This is the main frame of a pump controller. It carries the other parts and sheds about 50 W into 45 °C air.

Datum: pump axis, x towards the connectors, z = 0 at the lower cover; the upper cover lies at 68.

- Pump bolts: 6 mm passages at ±60° on a 192 mm circle, a 3.4 mm slot at 180°.
- Cover screws, both ends: M3 at (−43, ±80.5), (−82, ±40.7).
- Two boards: inner faces z 6.6 and 59.6, M3 at (48, ±70). Edges y ±81.8, ±75.4 beyond x 44, cut at 45° to (−79.8, ±36).
- Power devices on pads against y ±83 and x −81. Spring clips, 8 mm wide, press them there and bear inwards on stops 8 mm off those faces, up to 58 N per end. Stops: x −32, 0, 32; nose y ±13, ±39.
- Connector housing: 1 mm sides, outer faces y ±84, ending at x 60.
- Earth lead: M3 at (−64, 64), z 59.6, with a serrated washer under its ring.

Stay within radius 110. 1,500 a year.

Nearly every interface runs along z, so one extruded section can form it. I use 6063-T6, sawn, machined at both ends and anodised. The earth lead's serrated washer bites through the anodising, which would otherwise insulate the frame.

The section is a U, open towards the connectors, with flared grooves for the housing's sides. Each flank has 13 fins, 2 mm at the root and 1.1 mm at the tip, ending on a 100 mm radius; eight more flank the nose slot. The wall behind the devices is 5 mm on the flanks and 8 mm at the nose, to spread their heat.

T-shaped ribs give the clips their stops. The end ribs are pushed from one side only. At worst 58 N acts 3.5 mm off the middle of a stem 2 mm thick: 58 × 3.5 / (8 × 2² / 6) = 38 MPa in bending, far below yield.

Pockets 6.6 and 8.4 mm deep seat the boards with 0.8 mm around them. They stop 0.4 mm short of the device faces, which stay as extruded. All threads are M3, tapped 8 mm deep from the ends, so no hole has to be made sideways.

The part in CadQuery (millimetres):

```python
"""Body."""

from math import cos, radians, sin, sqrt, tan
import cadquery as cq

RADIUS, BODY_H, SHEET = 100, 68, 1
HEIGHT = BODY_H + 2 * SHEET
FINS, FIN_PITCH, FIN_ROOT, FIN_TIP = 13, 5.45, 2, 1.1
FIN_ZONE, FLANK_Y, NOSE_X, NOSE_RIB, NOSE_END = 37.3, 88, -89, 22.6, -99.5
SHOULDER_Y = sqrt(RADIUS**2 - FIN_ZONE**2)
END_X, RIB_ANGLE = 62, 15
BOLT_R, BOLT_ANGLE, BOLT_D = 96, 60, 6
BOLTS = [(BOLT_R * cos(radians(BOLT_ANGLE)), s * BOLT_R * sin(radians(BOLT_ANGLE))) for s in (1, -1)]
NOSE_SLOT_X, NOSE_SLOT_L, NOSE_SLOT_W = -95.5, 6, 3.4
BODY_SCREWS = [(-43, 80.5), (-82, 40.7), (-82, -40.7), (-43, -80.5)]
M3 = 3
M3_CORE = 2.5
M3_CLEAR = 3.4
M3_MOUTH = 4.2
WALL, WALL_Y, WALL_X, BOSS_R = 4, 83, -81, 3.5
TAP_DEPTH, DRILL_DEPTH = 8, 10
BAY, NOSE_BAY, HOOK_STEM, HOOK_HEAD, HOOK_GAP = 32, 26, 2, 7, 8  # hook ribs for the clips
HOOKS = [(n * BAY, -WALL_Y, a) for a in (0, 180) for n in (-1, 0, 1)] + [((n - 1.5) * NOSE_BAY, WALL_X, -90) for n in range(4)]
SEATS = [(48, 70), (48, -70)]
GROOVE_Y, GROOVE_L, GROOVE_W, GROOVE_MOUTH, GROOVE_LIP = 83.2, 4, 2.4, 3.6, 2
BOND_AT, BOND_ROOM_AT, BOND_ROOM_D = (-64, 64), (-61.5, 61.5), 16  # boss for the earth lead
POCKET = [(82, 76.2), (44.8, 76.2), (38.4, 82.6), (-34.4, 82.6), (-80.6, 36.4)]  # room for the boards
BOARD_T = 1.6
SPACER_L = 5
PILLAR_L = 53
DRIVE_Z = SHEET + SPACER_L + BOARD_T  # this and POWER_Z count from the lower cover's outer face, 1 below the body's z = 0
POWER_Z = DRIVE_Z + PILLAR_L
ORIGIN, X_AXIS, Z_AXIS = (0, 0, 0), (1, 0, 0), (0, 0, 1)


def both_sides(points):
    return points + [(x, -y) for x, y in reversed(points)]


def fin_row(root):
    """Tapered fins that stand on y = root and end on the case's circle."""
    row = cq.Workplane("XY")
    for i in range(FINS):
        x = (i - FINS // 2) * FIN_PITCH
        tip = sqrt(RADIUS**2 - x**2)
        row = row.polyline(
            [(x - FIN_ROOT / 2, root), (x + FIN_ROOT / 2, root), (x + FIN_TIP / 2, tip), (x - FIN_TIP / 2, tip)]
        ).close()
    return row.extrude(BODY_H)


def body_room():
    """The space inside the walls, around the bosses and hooks."""
    room = (
        cq.Workplane("XY")
        .circle(RADIUS - WALL)
        .extrude(BODY_H)
        .union(cq.Workplane("XY").box(RADIUS, 2 * WALL_Y, BODY_H, centered=(False, True, False)))
        .intersect(cq.Workplane("XY").polyline(both_sides([(RADIUS, WALL_Y), (WALL_X, WALL_Y)])).close().extrude(BODY_H))
    )

    # flared grooves take the housing's sides
    block_l = END_X - BOLTS[0][0]
    room = room.cut(
        cq.Workplane("XY")
        .pushPoints([(END_X - block_l / 2, GROOVE_Y), (END_X - block_l / 2, -GROOVE_Y)])
        .rect(block_l, GROOVE_MOUTH + 2 * GROOVE_LIP)
        .extrude(BODY_H)
    )
    groove = (
        cq.Workplane("XY")
        .polyline(both_sides([(0, GROOVE_MOUTH / 2), (-GROOVE_L, GROOVE_W / 2)]))
        .close()
        .extrude(BODY_H)
    )
    for y in (GROOVE_Y, -GROOVE_Y):
        room = room.union(groove.translate((END_X, y, 0)))

    room = room.cut(cq.Workplane("XY").pushPoints(BOLTS).circle(BOLT_D / 2 + BOSS_R).extrude(BODY_H))
    room = room.cut(cq.Workplane("XY").pushPoints(BODY_SCREWS + SEATS + [BOND_AT]).circle(BOSS_R).extrude(BODY_H))
    room = room.cut(
        cq.Workplane("XY")
        .box(WALL, 10, BODY_H, centered=(True, False, False))
        .rotate(ORIGIN, Z_AXIS, 45)
        .translate((*BOND_AT, 0))
    )
    room = room.cut(
        cq.Workplane("XY")
        .pushPoints([(x, y + s * 5) for s, (x, y) in zip((1, -1), SEATS)])
        .rect(WALL, 10)
        .extrude(BODY_H)
    )

    hook = (
        cq.Workplane("XY")
        .rect(HOOK_STEM, 2 * HOOK_GAP)
        .extrude(BODY_H)
        .union(cq.Workplane("XY").center(0, HOOK_GAP + HOOK_STEM / 2).rect(HOOK_HEAD, HOOK_STEM).extrude(BODY_H))
    )
    for x, y, angle in HOOKS:
        room = room.cut(hook.translate((x, y, 0)).rotate(ORIGIN, Z_AXIS, angle))
    return room


def body_profile():
    end_y = SHOULDER_Y - (END_X - FIN_ZONE) * tan(radians(RIB_ANGLE))
    profile = (
        cq.Workplane("XY")
        .moveTo(FIN_ZONE, SHOULDER_Y)
        .threePointArc((-RADIUS, 0), (FIN_ZONE, -SHOULDER_Y))
        .lineTo(END_X, -end_y)
        .lineTo(END_X, end_y)
        .close()
        .extrude(BODY_H)
    )
    fin_space = cq.Workplane("XY").box(2 * FIN_ZONE, 20, BODY_H, centered=(True, False, False)).edges("|Z").fillet(1.5)
    for angle, root in ((0, FLANK_Y), (90, -NOSE_X), (180, FLANK_Y)):
        profile = profile.cut(fin_space.translate((0, root, 0)).rotate(ORIGIN, Z_AXIS, angle))
        profile = profile.union(fin_row(root).rotate(ORIGIN, Z_AXIS, angle))
    profile = profile.union(
        cq.Workplane("XY")
        .box(NOSE_X - NOSE_END, NOSE_RIB, BODY_H, centered=(False, True, False))
        .translate((NOSE_END, 0, 0))
    )
    profile = profile.cut(body_room())

    # channels for the bolts into the pump
    channel = cq.Workplane("XY").center(5, 0).slot2D(10 + BOLT_D, BOLT_D).extrude(BODY_H)
    for s, (x, y) in zip((1, -1), BOLTS):
        profile = profile.cut(channel.rotate(ORIGIN, Z_AXIS, s * (90 - RIB_ANGLE)).translate((x, y, 0)))
    return profile.cut(
        cq.Workplane("XY")
        .center(NOSE_SLOT_X - NOSE_SLOT_L / 2, 0)
        .slot2D(2 * NOSE_SLOT_L, NOSE_SLOT_W)
        .extrude(BODY_H)
    )


def board_pocket(depth):
    return (
        cq.Workplane("XY")
        .polyline(both_sides(POCKET))
        .close()
        .extrude(depth)
        .edges("|Z and (not >X)")
        .fillet(9)
    )


def tapped_hole(thread=TAP_DEPTH, drilled=DRILL_DEPTH, mouth=M3_CLEAR):
    """What a blind M3 hole takes away, from z = 0 down."""
    return (
        cq.Workplane("XZ")
        .polyline(
            [
                (0, 0),
                (mouth / 2, 0),
                (M3 / 2, (M3 - mouth) / 2),
                (M3 / 2, -thread),
                (M3_CORE / 2, -thread),
                (M3_CORE / 2, -drilled),
                (0, -drilled),
            ]
        )
        .close()
        .revolve(360, (0, 0, 0), (0, 1, 0))
    )


end_hole, earth_hole = tapped_hole(mouth=M3_MOUTH), tapped_hole()
top_depth, bottom_depth = HEIGHT - SHEET - POWER_Z, DRIVE_Z - SHEET

body = body_profile()
body = body.cut(board_pocket(top_depth).translate((0, 0, BODY_H - top_depth)))
body = body.cut(board_pocket(bottom_depth))
for turn, end_z, seat_z in ((0, BODY_H, BODY_H - top_depth), (180, 0, bottom_depth)):
    hole = end_hole.rotate(ORIGIN, X_AXIS, turn)
    for x, y, z in [(x, y, end_z) for x, y in BODY_SCREWS] + [(x, y, seat_z) for x, y in SEATS]:
        body = body.cut(hole.translate((x, y, z)))
body = body.cut(
    cq.Workplane("XY", origin=(*BOND_ROOM_AT, POWER_Z - SHEET)).circle(BOND_ROOM_D / 2).extrude(BODY_H)
)
body = body.cut(earth_hole.translate((*BOND_AT, POWER_Z - SHEET)))

result = body
```
